Flat disc windings stand in a row on a transformer coil, and fan air passes between them. Spacers keep them apart.

- Gap between disc faces: 10.
- Each disc has two straight flats, 216 long, one above and one below the coil's axis. There the winding runs from 182 to 229 from the axis.
- The spacer lies along a flat, on the sticks that carry the discs, and is pushed in from one side once the discs are wound.
- Wedges press the row endwise with 3 kN on each flat.
- Neighbouring discs are at different voltages, so the spacer must insulate.
- It is varnished and baked with the coil, and should cover as little of the disc as it can.

Quantity: 8,100 a year.

This is a long strip of constant section, and 8,100 a year at 540 mm is 4.4 km. Pultruded glass-reinforced plastic suits that: the die makes the section, and the shop only saws lengths. It insulates and stands the bake.

The section is 10 thick, to set the gap, and 16 high, about a third of the winding's 47. The rest of the disc's face stays open to the air. Both faces that touch discs are hollowed by 2 mm between 3 mm lands, so air also reaches the winding behind the spacer.

With R1 corners each land has 2 mm of flat. Over the 216 flat the pressure is 3,000 / (2 × 2 × 216) = 3.5 MPa, which the paper-covered strip edges can take. At 540 long it runs past the flat at both ends.

The part in CadQuery (millimetres):

```python
"""Disc spacer."""

import cadquery as cq

SIDES = (-1, 1)
DISC_GAP = 10
BONE_H, BONE_L, BONE_WAIST, BONE_LAND, BONE_R = 16, 540, 2, 3, 1
long = BONE_H
short = DISC_GAP

p = cq.Workplane("XZ").rect(short, long).extrude(-BONE_L).edges("|Y").fillet(BONE_R)

for s in SIDES:
    waist = (
        cq.Workplane("XZ")
        .polyline([
            (s * short / 2, BONE_LAND - long / 2),
            (s * (short / 2 - BONE_WAIST), -long / 8),
            (s * (short / 2 - BONE_WAIST), long / 8),
            (s * short / 2, long / 2 - BONE_LAND),
        ])
        .close()
        .extrude(-BONE_L)
    )
    p = p.cut(waist)

result = p
```
